- Seals the mouth of a plastic motor cover against a flat, upright aluminium bracket on a picking robot. Dust and wet cloths outside, a warm motor inside.
- Datum: the motor's axis. The cover's rim is a hexagon, 97 mm across flats, point upward, corners rounded to 9 mm, wall 2.5 mm.
- Three solid round pads, 7 mm across, stand 49.5 mm from the axis at 30°, 150° and 270°. They hold rim and bracket 1 mm apart. Each stands on an aluminium lug that fills the cover's corner, flush with the rim, from 44 mm off the axis outward. An M5 screw comes through the bracket from its far side and ends in a blind thread in each lug.
- Inside the seal, the gearbox's round flange, 86 mm across, lies against the bracket.
- The bracket has a cable opening under the hexagon's upper point. Its roof follows a hexagon of 90 mm across flats, and the seal must not hang over it.
- The cover comes off for service and goes back on.
- 450 a year.

The gap is fixed at 1 mm by the pads, so the seal has to be soft enough to close to it without pushing the thin rim out of shape. Closed-cell silicone foam, 1.5 mm thick, is squeezed by a third. It is die-cut flat from sheet.

The band follows the rim's outline and is 3 mm wide, which covers the 2.5 mm wall. Its inner edge is a hexagon of 91 mm across flats, so it ends 0.5 mm short of the cable opening.

At the three screws the band widens into lobes of 6 mm radius with 7.3 mm holes, which slip over the 7 mm pads. The foam closes right round each pad, with 2.3 mm on the inside, of which the lug presses 1.8 mm, so a screw hole doesn't open a way into the cover. Outside the pads only 1.5 mm is left at the rounded corner; that is the narrowest place. The lobes run into the band with 1.5 mm radii, and end 0.5 mm short of the gearbox's flange.

The foam is bought with a self-adhesive back, and the seal is stuck to the cover's rim; the pads place it. Held by the pads alone, so soft a band sags between them by a millimetre or more while the cover is slid on, and it has only 0.5 mm to spare on the rim. Stuck down, it comes off and goes back on with the cover.

CAD program (FreeCAD, mm):

```python
"""Side gasket."""

import math
import FreeCAD as App
import Part
from FreeCAD import Vector

LEAD = 0.5  # the lobes reach so far past the lugs' inner faces
GASKET_T = 1.5  # foam with a self-adhesive back, stuck to the cover's rim
GASKET_W = 3
PAD_D, PAD_PLAY = {3: 6.5, 5: 7}, 0.3  # a cover's screws clamp through solid pads, which set the squeeze
COVER_SCREW_R = 49.5  # drawn in a little, so that the threads lie inside the cover's wall
COVER_SCREW_ANGLES = (30, 150, 270)
COVER_AF = 97
COVER_CORNER = 9
COVER_LUG = (44, 16, 13)  # the lug under each pad: inner face from the axis, width, height


def polar(radius, angle):
    return radius * math.cos(math.radians(angle)), radius * math.sin(math.radians(angle))


def upright_edges(shape):
    return [e for e in shape.Edges if e.BoundBox.ZLength > GASKET_T / 2]


def hexagon(across_flats, corner, rotation=0):
    corner_r = across_flats / 2 / math.cos(math.radians(30))
    points = [Vector(*polar(corner_r, rotation + 60 * i), 0) for i in range(6)]
    outline = Part.makePolygon(points + points[:1])
    prism = Part.Face(outline).extrude(Vector(0, 0, GASKET_T))
    return prism.makeFillet(corner, upright_edges(prism))


def screw_cylinders(radius):
    cylinder = Part.makeCylinder(radius, GASKET_T, Vector(COVER_SCREW_R, 0, 0))
    return [cylinder.rotated(Vector(0, 0, 0), Vector(0, 0, 1), a) for a in COVER_SCREW_ANGLES]


# the opening, with the lobes around the screws left standing
opening = hexagon(COVER_AF - 2 * GASKET_W, COVER_CORNER - GASKET_W, 90)
opening = opening.cut(screw_cylinders(COVER_SCREW_R - COVER_LUG[0] + LEAD))
lobe_edges = [
    e for e in upright_edges(opening)
    if math.hypot(e.CenterOfMass.x, e.CenterOfMass.y) < COVER_SCREW_R + 1
]
opening = opening.makeFillet(GASKET_W / 2, lobe_edges)

gasket = hexagon(COVER_AF, COVER_CORNER, 90).cut(opening)
gasket = gasket.cut(screw_cylinders((PAD_D[5] + PAD_PLAY) / 2))

result = gasket.removeSplitter()
Part.show(result)
```
